The skins of a drone's centre wing are 0.5 mm aluminium and would ripple between the ribs. Stiffeners are bonded inside them, six in each half of the wing. Y is the distance from the aircraft's middle.

- They start in the root rib at Y 181 and must pass right through the last rib, whose far face is at Y 701.
- The panel ends at Y 719.8, and nothing may stand out there.
- They run along lines swept between 14 and 18 degrees from the span.
- The longest free length between ribs is about 250 mm.
- Each supports a strip of skin up to 160 mm wide, at no more than 1,850 Pa, which is 3.8 g.
- The ribs are notched to suit.
- One piece should serve all six places.
- 720 a year.

Length comes first, since one piece has to fit every line. The steepest needs 520 mm / cos 18° = 547 mm to pass the last rib. The flattest allows 539 mm / cos 14° = 555 mm before it stands out of the panel. I saw them to 550 mm.

For the section I take square tube, 6 x 6 mm with a 0.5 mm wall. A flat side lies against the skin and gives the adhesive its width, and the closed shape does not twist as an open angle would. The load is at most 1,850 Pa x 160 mm = 0.30 N/mm. Over 250 mm that bends the tube with 2.3 N m, or 128 MPa on its 18.0 mm3, about half the yield of 6061-T6. Each weighs about 16 g. With 720 a year, a plain square cut and no holes keeps the work short.

CAD program (build123d, mm):

```python
"""Centre stringer. It is drawn along z; z = 0 is its end in the root rib, at Y 181."""

import math
from collections import namedtuple
from build123d import *

PITCHES = {2.5: 0.45, 3: 0.5, 4: 0.7, 5: 0.8, 6: 1.0}
ROOT_Y = 180
Stringers = namedtuple("Stringers", "start length chords")  # y at which they start; each one's share of the chord, negative under the wing
STRINGER, STRINGER_WALL = 6, 0.5
STRINGERS = {"Centre stringer": Stringers(ROOT_Y + 1, 550, (0.2, 0.37, 0.52, 0.68, -0.37, -0.68)), "Outer stringer": Stringers(721.5, 1030, (0.2, 0.42, 0.62))}


def rod(a, b, d):
    a, b = Vector(a), Vector(b)
    return Solid.make_cylinder(d / 2, (b - a).length, Plane(a, z_dir=b - a))


def bores(holes):
    """The solids that these holes take out; a blind thread is drilled three pitches deeper."""
    out = []
    for h in holes:
        at, way = Vector(h.at), Vector(h.along).normalized()
        out.append(rod(at - way, at + way * h.depth, h.d))
        if h.kind == "blind":
            out.append(rod(at, at + way * (h.depth + 3 * PITCHES[h.d]), h.d - PITCHES[h.d]))
    return out


d = STRINGER
wall = STRINGER_WALL
length = STRINGERS["Centre stringer"].length
holes = ()
mitres = (0, 0)
square = True

with BuildPart() as part:
    with BuildSketch(Plane.XY.offset(-d)):
        if square:
            RectangleRounded(d, d, wall)
            Rectangle(d - 2 * wall, d - 2 * wall, mode=Mode.SUBTRACT)
        else:
            Circle(d / 2)
            if wall:
                Circle(d / 2 - wall, mode=Mode.SUBTRACT)
    extrude(amount=length + 2 * d)
    for z, mitre, keep in zip((0, length), mitres, (Keep.TOP, Keep.BOTTOM)):
        split(bisect_by=Plane((0, 0, z), z_dir=(-math.tan(math.radians(mitre)), 0, 1)), keep=keep)
    if holes:
        add(bores(holes), mode=Mode.SUBTRACT)

result = part.part
```
